One wheel drives this little battery toy along the floor, and it needs a body for its soft tyre. We build 100,000 toys a year, as cheaply as we can.

Along the axle, from the toy's middle: a collar 3 mm across ends at 8.8 mm, the tyre's middle belongs at 11.6 mm, and the axle ends at 14.5 mm. The axle is 2 mm steel with a knurl between collar and end.

The tyre is a plain elastic ring, 18 mm outside, 13.6 mm in the bore and 5 mm wide. It must stay on without glue and be stretched by no more than 5 %.

The wheel carries about 1.1 N. The tyre slips on the floor at 6 mN m, but a child who holds it can bring 66 mN m on the axle for some seconds. Expect dust, hair and falls.

The tyre does the gripping, so its wheel only has to be round, tough and cheap. Polypropylene does that, and it gives a little in a fall instead of cracking.

The rim is 14 mm across, which stretches the 13.6 mm tyre by 3 % and holds it by its own tension. It is 5 mm wide like the tyre, with small chamfers that help to roll the tyre on.

The hub is 5.6 mm long. Pressed up to the collar at 8.8 mm, it puts the tyre's middle at 11.6 mm and ends 0.1 mm short of the axle's end. The bore is 0.03 mm under the shaft's size, and the knurl bites into it.

Between hub and rim there is only a web, 1.4 mm thick, and the rim is about 1.2 mm. Even walls cool quickly and don't pull the rim out of round. The wheel is the same on both sides, so the mould parts in the middle, and a worker can't put it on backwards.

The model, in CadQuery:

```python
"""Drive wheel. The axle runs along z, and z = 0 is the tyre's middle, 11.6 mm from the toy's middle."""

import cadquery as cq

KNURL_TIGHT = 0.03
SHAFT_D = 2
WHEEL_WIDE = 5
RIM_D = 14


def turned(profile):
    """A profile of (radius, height) revolved about the z axis."""
    return cq.Workplane("XZ").polyline(profile).close().revolve(360, (0, 0, 0), (0, 1, 0))


def shaft_bore(z0, z1, fit=-KNURL_TIGHT, d=SHAFT_D):
    """A bore for a shaft, with a lead-in at each end."""
    radius = (d + fit) / 2
    return turned([(0, z0), (radius + 0.2, z0), (radius, z0 + 0.3), (radius, z1 - 0.3), (radius + 0.2, z1), (0, z1)])


fit = -KNURL_TIGHT

rim, half, hub = RIM_D / 2, WHEEL_WIDE / 2, WHEEL_WIDE / 2 + 0.3
wheel = (
    turned([(0, 0), (rim, 0), (rim, half - 0.3), (rim - 0.3, half), (rim - 1.2, half), (rim - 1.3, 0.7), (2.3, 0.7), (2.2, hub), (0, hub)])
    .mirror("XY", union=True)
    .cut(shaft_bore(-hub, hub, fit))
)

result = wheel
```
